A cable chain brings the torch sensors' lead down to the moving ram of a plasma cutter. We need the post that holds the chain's end high above the ram's foot and guards the leads below it.

Heights are from the foot's top, depths from the torch's axis towards the beam. The foot is 80 mm wide, with two M6 threads 44 mm apart, 134 mm back. The chain's end piece is 100 mm wide. Its pivot is 470 mm up, its body reaches down to 385 mm, and its back lies 152 mm back, with M5 screws 48 mm apart at 408 mm. A junction box, 48 x 24 mm, has M4 screws 36 mm apart. The post moves inside a guard 136 mm wide, between 77 and 230 mm back.

The chain pushes its pivot with 75 N sideways and 31 N fore and aft. We make 120 machines a year.

A U-shaped post is stiff for its weight and shields the leads on three sides. I bend it from 3 mm S235: 88 mm wide, 50 mm deep, 385 mm high and open towards the torch, so that leads can be laid in. It stays inside the guard with 24 mm on each side.

The chain's end piece is wider than the U, so it stands on the top edge. Only the back wall goes on, as a tongue 70 mm wide and 42 mm high. The fore-and-aft push bends the tongue at its root with 31 N x 85 mm = 2.6 N m, about 25 MPa.

Sheet of 3 mm is thin for M5 and M4 threads, so the laser-cut blank is drilled for clinch nuts, two for the chain and two for the junction box at 165 mm. Two 6 mm holes in one side take cable ties, and the back has four upright slots. The open bottom takes a welded foot plate.

The model, in FreeCAD:

```python
"""Chain channel: z is the height from the foot's top, and y runs towards the beam, with the torch's axis at y = -360."""

import math

import FreeCAD as App
import Part
from FreeCAD import Vector

X, Y = Vector(1, 0, 0), Vector(0, 1, 0)
SIDES = (-1, 1)
CLINCH_HOLE = {4: 5.4, 5: 6.4}
CHANNEL_W, CHANNEL_Y, CHANNEL_T, CHANNEL_H, CHANNEL_TONGUE = 88, (-255, -205), 3, 385, (70, 42)
CHANNEL_SLOTS, CHANNEL_SLOT = [(s * 20, z) for s in SIDES for z in (85, 245)], (90, 13)
CHANNEL_TIES, CHANNEL_TIE_D = [(-245, z) for z in (20, 38)], 6
SPLITTER_Z = 165
SPLITTER_HOLES = (-18, 18)
CHAIN_END_L = 85
CHAIN_FLOOR_HOLES = [(62, s * 24) for s in SIDES]


def line(a, b):
    return Part.LineSegment(a, b).toShape()


def arc(a, b, c):
    return Part.Arc(a, b, c).toShape()


def bent_line(x, front, back, radius):
    """The edges of one face of the bent sheet, from its right front end to its left one."""
    k = radius * (1 - math.sqrt(0.5))
    return [
        line(Vector(x, front, 0), Vector(x, back - radius, 0)),
        arc(Vector(x, back - radius, 0), Vector(x - k, back - k, 0), Vector(x - radius, back, 0)),
        line(Vector(x - radius, back, 0), Vector(radius - x, back, 0)),
        arc(Vector(radius - x, back, 0), Vector(k - x, back - k, 0), Vector(-x, back - radius, 0)),
        line(Vector(-x, back - radius, 0), Vector(-x, front, 0)),
    ]


def bore(d, points, way, depth):
    return [Part.makeCylinder(d / 2, depth, Vector(*p), way) for p in points]


def slot(x, y, z, size, depth):
    """An upright slot with its middle at (x, y, z), cut towards -y."""
    length, width = size
    r = width / 2
    h = length / 2 - r
    a, b = Vector(x + r, y, z + h), Vector(x - r, y, z + h)
    c, d = Vector(x - r, y, z - h), Vector(x + r, y, z - h)
    wire = Part.Wire([
        arc(a, Vector(x, y, z + h + r), b),
        line(b, c),
        arc(c, Vector(x, y, z - h - r), d),
        line(d, a),
    ])
    return Part.Face(wire).extrude(Vector(0, -depth, 0))


CHANNEL_CHAIN_Z = CHANNEL_H + CHAIN_END_L - CHAIN_FLOOR_HOLES[0][0]

half, (front, back) = CHANNEL_W / 2, CHANNEL_Y
inner = half - CHANNEL_T

edges = bent_line(half, front, back, 2 * CHANNEL_T) + bent_line(inner, front, back - CHANNEL_T, CHANNEL_T)
edges += [line(Vector(s * half, front, 0), Vector(s * inner, front, 0)) for s in SIDES]
section = Part.Face(Part.Wire(Part.sortEdges(edges)[0]))
channel = section.extrude(Vector(0, 0, CHANNEL_H))

tongue = Part.makeBox(CHANNEL_TONGUE[0], CHANNEL_T, CHANNEL_H + CHANNEL_TONGUE[1],
                      Vector(-CHANNEL_TONGUE[0] / 2, back - CHANNEL_T, 0))
part = channel.fuse(tongue).removeSplitter()

cuts = [slot(x, back, z, CHANNEL_SLOT, CHANNEL_T) for x, z in CHANNEL_SLOTS]
cuts += bore(CHANNEL_TIE_D, [(-half, *p) for p in CHANNEL_TIES], X, CHANNEL_T)
cuts += bore(CLINCH_HOLE[5], [(v, back, CHANNEL_CHAIN_Z) for _, v in CHAIN_FLOOR_HOLES], -Y, CHANNEL_T)
cuts += bore(CLINCH_HOLE[4], [(u, back, SPLITTER_Z) for u in SPLITTER_HOLES], -Y, CHANNEL_T)

result = part.cut(cuts)
Part.show(result)
```
